The underside of a serving robot's head, right above its top tray, is closed by this cover. From the robot's centre on the floor, front −y, it hangs under a steel crossbar (underside z 1227.5) by screws at (±120,−3) and (±120,53), driven from below into the head's upper shell; it meets that shell on a plane through y −94, z 1137 that rises 0.14 mm per mm rearward, from y −94 to 188 at mid-width, and the pillar linings on mitres halfway round their R35 corners (centres x ±150, z 1088), ending at x ±217, y −54 to 139. A screen bracket, leaning back 11 degrees, has its rear face 13 mm behind the screen's face centre (y −83, z 1198) and its lower edge 40 mm below that; it needs backing there against about 65 N. Steam and cleaner reach the cover, and we build 1,500 a year.

With the lining's corners given, the ceiling runs out of them at z 1123. The cover is injection moulded in ABS, 3 mm thick at mid-width and about 2.6 mm where the ceiling meets the corners, and pulled downward; one moulding gives the curved ceiling, the long screw towers and the backing for the screen.

The crossbar lies about 100 mm above the ceiling, so four hollow towers, 13 mm across at the top, bridge the gap. Each ends in a 2.5 mm seat with a 4.5 mm hole. A driver goes up inside a 9 mm bore that widens downward by 0.6 degrees, so the mould's pins draw. Screwed up, the towers clamp against the bar and the ceiling carries no screw load.

Two gussets at x ±58 stand 0.3 mm behind the bracket's lower edge. They touch only when someone presses hard on the screen. They thicken from 1.1 mm at the top to 2 mm at the ceiling, which gives draft.

The part in build123d (millimetres):

```python
"""Head pan."""

import math
from functools import cache
from build123d import *

SIDES = (1, -1)


def grid(dx, dy, x=0, y=0):
    """The corners of a dx by dy rectangle about x, y."""
    return [(x + i * dx / 2, y + j * dy / 2) for i in SIDES for j in SIDES]


SEAM = 0.6
WALL, DRAFT, LEAST_DRAFT = 3, 1, 0.6
GATE_FLAT = 1  # taken off a sloping rim where its gate is cut
PILLAR_Z = 461
PILLAR_ROWS = [(461, -120, 120, 17, 9.5), (556, -106, 116, 13, 13), (651, -96, 117, 9, 16), (746, -87, 120, 6, 18), (841, -79, 124, 4.5, 20),
               (936, -71, 128, 3.5, 21), (1031, -63, 133, 3, 21), (1126, -55, 137, 3, 21), (1221, -47, 141, 3, 21)]
LINER_X, SPLIT_X, SPLIT_LEAN = 185, 212, 0.008  # inner face; the plane on which skin and liner meet
FLARES = (22, 27)
FLARE_BLEND = 24
CEILING_Z, CORNER_R = 1123, 35
HEAD_Y, HEAD_Z, HEAD_RISE = -94, 1137, 0.14  # the seam between pan and top rises to the rear
HEAD_ROWS = [(0, -94, 188, 1268, 15), (30, -94, 188, 1268, 15), (60, -94, 188, 1268, 15), (90, -93.7, 187, 1268, 15), (120, -91, 182, 1268, 17),
             (145, -83, 174, 1264, 22), (170, -72, 164, 1255, 28), (195, -61, 151, 1247, 34), (220, -52, 138, 1246, 34)]
SCREEN_Y = -83
SCREEN_Z = 1198
FACE_LEAN = 11
TRAY_Y = 11
TRAY_SHIFT = 14
CLEAR = {3: 3.4, 4: 4.5, 5: 5.5, 6: 6.6, 10: 10.5}  # clearance holes
THIN, THICK = 2, 2.5  # bent steel; the inside radius is one thickness
UPRIGHT_Y = TRAY_Y + TRAY_SHIFT
BAR_Z = 1230
TOWERS = grid(240, 56, 0, UPRIGHT_Y)
REST_X = 58
REST_GAP = 0.3
SEAT_T = 2.5
SCREEN_DEPTH = 11


def sin(degrees):
    return math.sin(math.radians(degrees))


def cos(degrees):
    return math.cos(math.radians(degrees))


def tan(degrees):
    return math.tan(math.radians(degrees))


def rounded(corners):
    """A face inside the corners (x, y) or (x, y, radius)."""
    points, ends, edges = [Vector(*c[:2]) for c in corners], [], []
    for k, here in enumerate(points):
        radius = corners[k][2] if len(corners[k]) > 2 else 0
        back, on = (points[k - 1] - here).normalized(), (points[(k + 1) % len(points)] - here).normalized()
        half = back.get_angle(on) / 2
        ends.append((here + back * radius / tan(half), here + on * radius / tan(half)))
        if radius:
            edges.append(Edge.make_three_point_arc(ends[k][0], here + (back + on).normalized() * (radius / sin(half) - radius), ends[k][1]))
    edges += [Edge.make_line(ends[k - 1][1], ends[k][0]) for k in range(len(ends)) if (ends[k - 1][1] - ends[k][0]).length > 1e-6]
    face = Face(Wire(edges))
    return face if face.normal_at().Z > 0 else -face


def arch(corners, blends, wall=0, shift=(0, 0, 0)):
    """A shell's section: a line through the corners, each inner one blended over (before, after), closed just beyond its chord.
    With a wall, the section of the room inside."""
    points = [Vector(c) + Vector(shift) for c in corners]
    ways = [(b - a).normalized() for a, b in zip(points, points[1:])]
    normal = ways[0].cross(points[-1] - points[0]).normalized()
    inward = [normal.cross(way) * wall for way in ways]
    past = 1.5 + 2 * wall
    start = at = points[0] + inward[0] - ways[0] * past
    edges = []
    for k, (before, after) in enumerate(blends):
        a, b = points[k + 1] - ways[k] * before + inward[k], points[k + 1] + ways[k + 1] * after + inward[k + 1]
        if (a - at).length > 1e-6:
            edges.append(Edge.make_line(at, a))
        edges.append(Edge.make_bezier(a, points[k + 1] + (inward[k] + inward[k + 1]) / (1 + ways[k].dot(ways[k + 1])), b))
        at = b
    end = points[-1] + inward[-1] + ways[-1] * past
    return Face(Wire([*edges, Edge.make_line(at, end), Edge.make_line(end, start)]))


HEAD_SEAM = Plane((0, HEAD_Y, HEAD_Z), x_dir=(1, 0, 0), z_dir=(0, -HEAD_RISE, 1))
FACE = Plane((0, SCREEN_Y, SCREEN_Z), x_dir=(1, 0, 0), z_dir=(0, -cos(FACE_LEAN), sin(FACE_LEAN)))


def band(front, rear, apex, along, wall=0, shift=0, flares=FLARES):
    """A section of the black lining from its front edge to its rear edge, bulging to the apex (x, z); the lining runs on in the direction along."""
    front, rear, along = Vector(front), Vector(rear), Vector(along)
    normal = (rear - front).cross(Vector(apex[0], (front.Y + rear.Y) / 2, apex[1]) - front)
    knees = [Vector(apex[0], y, apex[1]) for y in (front.Y + flares[0], rear.Y - flares[1])]
    knees = [k - along * ((k - front).dot(normal) / along.dot(normal)) for k in knees]
    blends = [((knees[0] - front).length * 0.45, FLARE_BLEND), (FLARE_BLEND, (knees[1] - rear).length * 0.45)]
    return arch([front, *knees, rear], blends, wall, along * shift)


def split_x(z):
    return SPLIT_X + (z - PILLAR_Z) * SPLIT_LEAN


def pillar_edge(z, end):
    """The point at height z on the pillar's front (1) or rear (2) edge."""
    low, high = next((a, b) for a, b in zip(PILLAR_ROWS, PILLAR_ROWS[1:]) if z <= b[0])
    return Vector(split_x(z), low[end] + (high[end] - low[end]) * (z - low[0]) / (high[0] - low[0]), z)


def seam_z(y):
    return HEAD_Z + (y - HEAD_Y) * HEAD_RISE


def corner(angle):
    """Apex and direction of the lining, that far round the corner from pillar to ceiling."""
    return (LINER_X - CORNER_R * (1 - cos(angle)), CEILING_Z - CORNER_R * (1 - sin(angle))), (-sin(angle), 0, cos(angle))


MITRE = [pillar_edge(seam_z(pillar_edge(HEAD_Z, end).Y), end) for end in (1, 2)]  # where liner, pan, head top and skin meet


@cache
def pan_body(wall=0):
    def section(side, front, rear, apex, along, shift=0):
        flares = (10 + (FLARES[0] - 10) * (front[0] / MITRE[0].X) ** 4, rear[1] - MITRE[1].Y + FLARES[1])
        front, rear = ((side * p[0], p[1], p[2]) for p in (front, rear))
        return band(front, rear, (side * apex[0], apex[1]), (side * along[0], 0, along[2]), wall, shift, flares)

    rows = []
    for (x, front, rear, *_), angle in zip(HEAD_ROWS, (0, 0, 0, 0, 0, 0, 90, 66)):
        apex = corner(angle) if angle else ((0.9 * x, CEILING_Z), (-1, 0, 0))
        rows.append(((x, front, seam_z(front)), (x, rear, seam_z(rear)), *apex))
    rows.append((*map(tuple, MITRE), *corner(45), SEAM / 2 - wall / 3))
    with BuildPart() as part:
        loft([section(-1, *row) for row in rows[:0:-1]] + [section(1, *row) for row in rows])
    return part.part


def peg(start, way, d, length, draft=DRAFT):
    """A drafted boss or core pin: d across at its start, and wider along the way (narrower if the draft is negative)."""
    return Solid.make_cone(d / 2, d / 2 + length * tan(draft), length, Plane(start, z_dir=way))


def far_wall(start, way, room):
    """How far the room's wall lies from the start along the way, and the plane that touches it there."""
    point, normal = max(room.find_intersection_points(Axis(start, way)), key=lambda hit: hit[0].dot(Vector(way)))
    return (point - Vector(start)).length, Plane(point, z_dir=normal)


def boss(start, way, d, room):
    """A boss from its free end at the start into the shell's wall."""
    depth, wall = far_wall(start, way, room)
    return peg(start, way, d, depth + 2 * d, LEAST_DRAFT).split(wall.offset(-0.5), Keep.BOTTOM)


def gate_flat(part):
    """Trims the rearmost edge of the piece in hand for its gate."""
    split(bisect_by=Plane.XZ.offset(GATE_FLAT - part.bounding_box().max.Y))


seat, back = BAR_Z - THICK, FACE.offset(-SCREEN_DEPTH - THIN - REST_GAP)
with BuildPart() as rests:  # two gussets back the screen bracket's lower edge
    for side in SIDES:
        for down, thick, long in ((80, 2.2, 48), (28, 1.1, 6)):
            with BuildSketch(Plane(back.from_local_coords((side * REST_X, -down, 0)))):
                add(rounded([(-thick / 2, 0), (thick / 2, 0), (thick / 2, long), (-thick / 2, long)]))
        loft(ruled=True)
with BuildPart() as part:
    add(pan_body())
    add(pan_body(WALL), mode=Mode.SUBTRACT)
    split(bisect_by=HEAD_SEAM.offset(-SEAM / 2), keep=Keep.BOTTOM)
    add([*(rests.part & pan_body(1)).solids(), *(rest.split(HEAD_SEAM) for rest in rests.solids())])
    add([boss((x, y, seat), (0, 0, -1), 13, pan_body(1)) for x, y in TOWERS])
    add([peg((x, y, seat - SEAT_T), (0, 0, -1), 9, seat - CEILING_Z, LEAST_DRAFT) for x, y in TOWERS], mode=Mode.SUBTRACT)
    with Locations(*[(x, y, seat) for x, y in TOWERS]):
        Cylinder(CLEAR[4] / 2, 4 * SEAT_T, mode=Mode.SUBTRACT)
    gate_flat(part.part)

result = part.part
```
